The mower's chassis has two parallel rails, 31.75 mm square, with inner faces 464.25 mm apart. We need the member that ties them, at three places along the machine: 900 a year.

Datum: midway between the rails, at the level of their top faces. A floor sheet lies flat across the rails at that level and must be supported by the member too. At the rearmost place two square struts, 31.75 mm wide, meet it from below at 150 mm either side of the middle; they end level with the rails' underside. They carry the towed collector, and over a bump each pulls down with 1.3 kN.

The chassis lives outdoors in wet grass and is welded and coated as one piece.

The member has to be flush with the rails above, for the floor, and below, for the struts. That makes it 31.75 mm high, so I take the same square S235 tube as a rail would use, with a 2.1 mm wall, sawn square to 464.25 mm.

The worst place is the rear one. Each strut pulls 82 mm from a rail's face, so the middle sees 1300 N × 82 mm = 107 N m. With its rounded corners the tube has 2230 mm³, or about 2040 mm³ at its vent hole, so that is 52 MPa, under a quarter of yield, and one cut length can serve all three places.

Once both ends are welded to the rails the tube is closed. A 4 mm hole in the middle of its lower wall lets the air out when the coating is baked, and any water afterwards. It faces down, so that rain doesn't stand in it.

The model, in FreeCAD:

```python
"""Frame cross tube."""

import FreeCAD as App
import Part
from FreeCAD import Vector

BIG = 31.75  # square tube of the chassis
WALL = 2.1
TUBE_CORNER = 2.5
RAIL_Y = 248
RAIL_IN = RAIL_Y - BIG / 2


def rounded_bar(length, size, radius):
    """Square bar along x from 0, with its long edges rounded."""
    bar = Part.makeBox(length, size, size, Vector(0, -size / 2, -size / 2))
    return bar.makeFillet(radius, [e for e in bar.Edges if e.BoundBox.XLength > length / 2])


def tube(length, size):
    """Square tube along x from 0."""
    outside = rounded_bar(length, size, TUBE_CORNER)
    inside = rounded_bar(length, size - 2 * WALL, TUBE_CORNER - WALL)
    return outside.cut(inside)


def make_frame_cross_tube():
    """x runs across the machine from one rail's inner face; z = 0 is the tube's axis, 15.875 below the rails' top faces."""
    part = tube(2 * RAIL_IN, BIG)
    vent = Part.makeCylinder(4 / 2, 2 * 5, Vector(RAIL_IN, 0, -BIG / 2 - 5))
    return part.cut(vent)


result = make_frame_cross_tube()
Part.show(result)
```
